This closes the left end of a barbecue's curved control panel and takes the tug on the gas hose. Take the centre of the panel's round as datum, with distances forward and up. The panel's outside is an 80 mm radius from straight above the centre to (79.6, 8.4), then runs straight to a corner of 6 mm radius at (80.8, -3) and back level. Behind, the firebox's front wall leans from (0.8, -3) to (-19.1, 80). The panel's sheet stops 4.5 mm short of the end plane. A 15.9 mm gas pipe ends at (50.7, 27.8), just inside the cap, and its hose nozzle, 15.5 mm across, stands out through the cap; the pipe's flange is held by M4 screws at (37.9, 39.0) and (27.3, 48.2). In assembly the pipe arrives 23 mm away, rearward and down at 49 degrees, and slides up into place. 20,000 a year, outdoors.

A flat plate would leave a raw edge at the user's hand and nothing to weld to. I draw the cap as a shallow pan from 0.76 mm DC01, then trim and pierce it, and coat it against heat once it is welded to the panel.

The rim is 18 mm deep and fits over the panel's outside. With the panel ending 4.5 mm short, that gives a lap of 13.5 mm, enough for spot welds. The rim runs all the way round, so its rear side lies along the leaning firebox wall and stiffens the face. The outer edge is rounded to 3.5 mm, which suits the draw and the hand.

The nozzle comes through 23 mm away from its final place and then slides up with the pipe. Its opening is therefore a slot, 18 mm wide and 24 mm between centres, along the 49 degree path. Two 4.5 mm holes beside it take the flange's screws, which lead the hose's pull into the cap.

The part in FreeCAD (millimetres):

```python
"""Left panel cap.

X runs inward from the cap's outer face, Y rearward and Z up.
The centre of the panel's round is at Y -196, Z 28.76.
"""

import FreeCAD as App
import Part
from FreeCAD import Vector
from math import cos, radians, sin, tan


def polar(length, angle, start=(0, 0)):
    return (start[0] + length * cos(radians(angle)), start[1] + length * sin(radians(angle)))


SKIN_T = 0.76
M4_CLEAR = 4.5
FRONT = -203
BOX_H = 108
BOX_LEAN = 13.5
LID_Z = BOX_H + SKIN_T
PANEL_R, PANEL_Y, PANEL_NOSE_R, PANEL_DROP = 80, -196, 6, 83
PANEL_Z = LID_Z - PANEL_R
PANEL_LOW = LID_Z - PANEL_DROP
CAP_DEEP, CAP_R = 18, 3.5
KNOB_TILT = 49
INLET_DEEP = 25
INLET_DROP = 20
VALVE_YZ = polar(PANEL_R - SKIN_T, 180 - KNOB_TILT, (PANEL_Y, PANEL_Z))
PIPE_Y, PIPE_Z = polar(INLET_DROP, 270 - KNOB_TILT, polar(INLET_DEEP, -KNOB_TILT, VALVE_YZ))
INLET_SLOT = (polar(12, -KNOB_TILT, (PIPE_Y, PIPE_Z)), 24, 18)
INLET_SCREWS = (17, 31)
INLET_HOLES = [polar(along, 90 - KNOB_TILT, (PIPE_Y, PIPE_Z)) for along in INLET_SCREWS]


def panel_line(skin):
    """The panel's outside, grown by skin: a quarter round, a short flat, and the nose's corner."""
    top = (PANEL_Y, LID_Z + skin)
    middle = polar(PANEL_R + skin, 132, (PANEL_Y, PANEL_Z))
    end = polar(PANEL_R + skin, 174, (PANEL_Y, PANEL_Z))
    nose = (end[0] - (end[1] - PANEL_LOW + skin) * tan(radians(6)), PANEL_LOW - skin)
    return top, middle, end, nose


def cap_form(skin, deep=CAP_DEEP):
    """What the left end cap's inside (skin 0) or outside (skin SKIN_T) encloses; its outer face is x = 0."""
    x = SKIN_T - skin
    top, middle, end, nose = [Vector(x, *p) for p in panel_line(skin)]
    low, high = [
        Vector(x, FRONT + z * tan(radians(BOX_LEAN)) - (SKIN_T - skin) / cos(radians(BOX_LEAN)), z)
        for z in (PANEL_LOW - skin, LID_Z + skin)
    ]
    round_edge = Part.Arc(top, middle, end).toShape()
    straights = Part.makePolygon([end, nose, low, high, top])
    face = Part.Face(Part.Wire([round_edge] + straights.Edges))
    form = face.extrude(Vector(deep - x, 0, 0))

    # the nose, the low rear corner and the high rear corner
    half = Vector((deep - x) / 2, 0, 0)
    corners = [
        e for e in form.Edges
        if any(e.CenterOfMass.distanceToPoint(p + half) < 1e-4 for p in (nose, low, high))
    ]
    form = form.makeFillet(PANEL_NOSE_R + skin, corners)

    rim = [e for e in form.Edges if all(abs(v.X - x) < 1e-4 for v in e.Vertexes)]
    return form.makeFillet(CAP_R - SKIN_T + skin, rim)


slot_at, slot_centers, slot_width = INLET_SLOT
slot_r = slot_width / 2
upper = polar(-slot_centers / 2, -KNOB_TILT, slot_at)
lower = polar(slot_centers / 2, -KNOB_TILT, slot_at)
u1, u2, u3 = [Vector(0, *polar(slot_r, a - KNOB_TILT, upper)) for a in (90, 180, 270)]
l1, l2, l3 = [Vector(0, *polar(slot_r, a - KNOB_TILT, lower)) for a in (-90, 0, 90)]
slot = Part.Wire([
    Part.Arc(u1, u2, u3).toShape(),
    Part.LineSegment(u3, l1).toShape(),
    Part.Arc(l1, l2, l3).toShape(),
    Part.LineSegment(l3, u1).toShape(),
])
inlet = Part.Face(slot).extrude(Vector(SKIN_T, 0, 0))
screws = [
    Part.makeCylinder(M4_CLEAR / 2, SKIN_T, Vector(0, *p), Vector(1, 0, 0))
    for p in INLET_HOLES
]

result = cap_form(SKIN_T).cut(cap_form(0)).cut(inlet).cut(screws)
Part.show(result)
```
